- Lies on the flange of a robot's waist drive, presses it into its housing and closes the view of the joint.
- Datum: front face of the flange, z = 0, level with the housing's rim.
- Flange: 102 mm across, six 4.5 mm holes on a 95 mm circle. M4 threads start 5 mm below the datum and are 9 mm deep.
- Housing: 108 mm outside.
- The drive's bearing ring, 87 mm across, stands up through the middle to z = 11.
- The turning waist starts at z = 12 and is 78 mm across there. It widens to 106 mm higher up.
- Clamp: each screw must give 5.4 kN to hold the peak torque.
- Indoors, in full view; 200 a year.

This is a stepped ring, turned from 7075-T6 tube and drilled in a jig.

Its bore of 88 mm clears the bearing ring by 0.5 mm all round, and its 108 mm outside carries on the housing's line. The height of 11 mm ends level with the bearing ring and leaves 1 mm to the turning waist.

The screw heads should not show from the side. The floor under them is 6 mm thick, and a rim 2.6 mm wide rises another 5 mm outside them. An M4 head is 4 mm high, so it stays 1 mm below the rim. With 6 mm of floor and 5 mm of flange, an M4 × 20 fills the 9 mm of thread.

An M4 of class 8.8 gives only about 4 kN, so the screws are of class 12.9, which gives about 7 kN, and are tightened by torque wrench. The face under a head may be only 6.53 mm across. Round the 4.5 mm hole, 5.4 kN then presses on 17.6 mm², about 307 MPa, and the full 7 kN makes about 398 MPa. 6061-T6 yields at about 275 MPa, so in that alloy the heads would sink in and the clamp would slacken. The ring is therefore of 7075-T6, which yields at about 500 MPa. The upper edge has a 1.5 mm chamfer.

The part in OpenSCAD (millimetres):

```openscad
// Yaw ring, of aluminium 7075-T6: the screw heads would sink into 6061-T6.

$fn = 192;
eps = 0.01;

YAW_D = 108;
YAW_RING_H = 11;

// Waist drive
WAIST_MOUNT = [6, 95, 4, 30];  // screws of the flange: number, circle, thread, angle of the first
WAIST_BODY = 88;
WAIST_FLANGE = 102;

M4_CLEARANCE = 4.5;

YAW_RING_SEAT = 6;


module bolt_circle(number, across, start = 0) {
    for (k = [0 : number - 1])
        rotate([0, 0, start + 360 * k / number])
            translate([across / 2, 0, 0])
                children();
}

module mount_holes() {
    bolt_circle(WAIST_MOUNT[0], WAIST_MOUNT[1], WAIST_MOUNT[3])
        translate([0, 0, -eps])
            cylinder(d = M4_CLEARANCE, h = YAW_RING_SEAT + 2 * eps);
}

module yaw_ring_profile() {
    r = YAW_D / 2;
    inner = WAIST_BODY / 2;
    lip = WAIST_FLANGE / 2 + 0.4;
    polygon([
        [inner, 0],
        [r - 0.5, 0],
        [r, 0.5],
        [r, YAW_RING_H - 1.5],
        [r - 1.5, YAW_RING_H],
        [lip, YAW_RING_H],
        [lip, YAW_RING_SEAT],
        [inner, YAW_RING_SEAT]
    ]);
}

difference() {
    rotate_extrude() yaw_ring_profile();
    mount_holes();
}
```
